- Target that tells an inductive sensor when a loader's ram nears the end of its stroke.
- Datum: side face of the aluminium ram and the centre line of its T-slot (mouth 6.2, depth 9.2 mm), which takes M5 slot nuts.
- The sensor's face is 9 mm from the ram's side. It senses 2 mm and is set to a 1 mm gap.
- The sensor is 18 mm square in front, its middle 10 mm to one side of the slot's centre line.
- It must switch 22 mm before the ram's 40 mm rubber buffers touch, and stay switched however far they are crushed.
- Passing speed up to 0.8 m/s.
- Oily mist.
- 120 a year.

An inductive sensor sees steel best, so the flag is S235 on an aluminium ram. With 9 mm from ram to sensor and a gap of 1 mm, it is 8 mm thick.

Length comes from the stop. The flag needs 22 mm before the buffers touch, and more than their 40 mm height after that, or the sensor would let go while they are being crushed. At 70 mm it keeps 48 mm in hand.

The sensor reaches from 1 to 19 mm beside the slot's centre line. A width of 38 mm, centred on the slot, covers it fully.

Two countersunk M5 × 16 screws, 40 mm apart, leave nothing proud in the 1 mm gap. They enter the slot by 8 mm and stop short of its floor. The blank is laser-cut, drilled and countersunk in a jig, tumbled and blackened.

The model, in CadQuery:

```python
"""Ram flag."""

import cadquery as cq

CLEAR = {5: 5.5}  # ISO 273, medium
SUNK_HEAD = {5: 11.2}  # ISO 10642: head
CORNER_R = 2
Z_FLAG = (70, 38, 8)
Z_FLAG_SPAN = 40


def pair(span):
    return (-span / 2, span / 2)


Z_FLAG_SCREWS = [(x, 0) for x in pair(Z_FLAG_SPAN)]


def make_ram_flag():
    return (
        cq.Workplane("XY")
        .box(*Z_FLAG, centered=(True, True, False))
        .edges("|Z")
        .fillet(CORNER_R)
        .faces(">Z")
        .workplane(origin=(0, 0, Z_FLAG[2]))
        .pushPoints(Z_FLAG_SCREWS)
        .cskHole(CLEAR[5], SUNK_HEAD[5], 90)
    )


result = make_ram_flag()
```
